Inside a robot's base we need a carrier for one circuit board, five panel sockets and six M4 earth terminals. It must come out through the rear opening with the rear plate, so that the harness can be unplugged.

Datum: the rear plate's inner face, inward positive, heights from the table. The plate has two screw holes for M4 at 25 mm either side of the middle, height 31; connectors and their fixings fill it from height 44 up. The space is 121 mm wide and 142 deep, its floor at 11, and the harness hangs above 100. Bosses for the rear plate's screws run along both sides and narrow it to 112 mm between heights 19 and 29.

The board is 64×42 mm with M3 fixings 56×34 apart. Four motor sockets snap into openings 12.3×19.9 mm, and a control socket into 10.8×21.4. Leads from the rear connectors enter them from behind, and the harness plugs in from the far side. Each motor needs an earth screw by its socket; two more are for the main leads. Indoors, 3,000 a year.

The piece is a shelf with two upturned ends. The short end, 21 mm high, screws to the rear plate and stops at height 39, below the connectors. The shelf carries the board. The far wall, 68 mm in, holds the sockets, so leads arrive from the rear and the harness plugs in from the front.

At 104 mm it is narrow enough to slide out. The five sockets stand 20 mm apart, which leaves 7.7 mm of metal between motor openings. Each motor's earth screw sits straight above its socket, and the main two flank the board at ±43 mm.

I use DC01, 1.9 mm thick: it bends easily and is thick enough for clinch nuts and standoffs, which are needed because nobody can hold a loose nut in there. Laser cutting and two bends make it. Zinc plating rather than paint gives every earth terminal bare metal.

CAD program (FreeCAD, mm):

```python
"""Cable plate.

x runs inward from the rear plate's inner face, y across; z = 0 is the shelf's underside, 18 above the table.
Places on the two upturned ends are given as (across, height from the table).
"""

import math
import FreeCAD as App
import Part
from FreeCAD import Vector

CLINCH_HOLE = 5.4  # M4 self-clinching nuts for sheet from 1.4
SHEET = 1.9


def corners(length, width, centre=(0, 0)):
    return [(centre[0] + a * length / 2, centre[1] + b * width / 2) for a, b in ((1, 1), (-1, 1), (-1, -1), (1, -1))]


def tan(angle):
    return math.tan(math.radians(angle))


POWER_PLUG = (9, 13)  # thick, wide
CONTROL_PLUG = (7.5, 14.5)
SOCKET_WALL = 1.5
WING_GAP = 1
WING_T = 0.8
PANEL_PLAY = 0.3
BOARD_PITCH = (56, 34)
STANDOFF_D = 4.2
BASE_BOARD = (31, 0)
SHELF_Z, SHELF_W, SHELF_L, SHELF_SCREWS, SHELF_EARTHS = 18, 104, 68, [(-25, 31), (25, 31)], [(51, -43), (51, 43)]
CABLE_PLATE_PATH = [(0, 21), (0, 0), (SHELF_L + SHEET, 0), (SHELF_L + SHEET, 68)]
SOCKET_PITCH, SOCKET_Z, MOTOR_EARTH_Z = 20, 41, 79
*MOTOR_SOCKETS_AT, CONTROL_SOCKET_AT = [((k - 2) * SOCKET_PITCH, SOCKET_Z) for k in range(5)]
MOTOR_EARTHS_AT = [(across, MOTOR_EARTH_Z) for across, _ in MOTOR_SOCKETS_AT]


def rounds(d, z0, z1, at):
    return [Part.makeCylinder(d / 2, z1 - z0, Vector(x, y, z0)) for x, y in at]


def block(length, width, z0, z1, at):
    return [Part.makeBox(length, width, z1 - z0, Vector(x - length / 2, y - width / 2, z0)) for x, y in at]


def bend_angles(path):
    """The turn at each corner of a sheet's path; positive is toward the side that has the thickness."""
    ways = [math.degrees(math.atan2(b[1] - a[1], b[0] - a[0])) for a, b in zip(path, path[1:])]
    return [(after - before + 180) % 360 - 180 for before, after in zip(ways, ways[1:])]


def bent_strip(path, thickness, width):
    """Sheet whose underside follows a path of (x, z); the inner radius of each bend is one thickness."""
    under, turns = [Vector(x, 0, z) for x, z in path], [0, *bend_angles(path), 0]
    ways = [(b - a).normalize() for a, b in zip(under, under[1:])]
    over = [p + (Vector(-w.z, 0, w.x) - w * tan(turn / 2)) * thickness for p, w, turn in zip(under, [ways[0], *ways], turns)]
    side = Part.Face(Part.makePolygon(under + over[::-1] + under[:1]))
    strip = side.translated(Vector(0, -width / 2, 0)).extrude(Vector(0, width, 0))
    for low, high, turn in list(zip(under, over, turns))[1:-1]:
        for corner, outside in ((low, turn > 0), (high, turn < 0)):
            edges = [e for e in strip.Edges if (e.CenterOfMass - corner).Length < 0.001]
            strip = strip.makeFillet(thickness * (2 if outside else 1), edges)
    return strip


plate = bent_strip(CABLE_PLATE_PATH, SHEET, SHELF_W)

# Openings in the upturned ends: drawn as (across, height), with z along the plate's x
ends = App.Placement(Vector(0, 0, -SHELF_Z), App.Rotation(Vector(1, 1, 1), 120))
openings = rounds(CLINCH_HOLE, 0, SHEET, SHELF_SCREWS)
openings += rounds(CLINCH_HOLE, SHELF_L, SHELF_L + SHEET, MOTOR_EARTHS_AT)
for (thick, wide), spots in ((POWER_PLUG, MOTOR_SOCKETS_AT), (CONTROL_PLUG, [CONTROL_SOCKET_AT])):
    margin = 2 * SOCKET_WALL + PANEL_PLAY
    openings += block(thick + margin, wide + margin + 2 * (WING_GAP + WING_T), SHELF_L, SHELF_L + SHEET, spots)
openings = [s.transformed(ends.toMatrix()) for s in openings]

openings += rounds(CLINCH_HOLE, 0, SHEET, SHELF_EARTHS)
openings += rounds(STANDOFF_D, 0, SHEET, corners(*BOARD_PITCH[::-1], BASE_BOARD))

result = plate.cut(openings).removeSplitter()
Part.show(result)
```
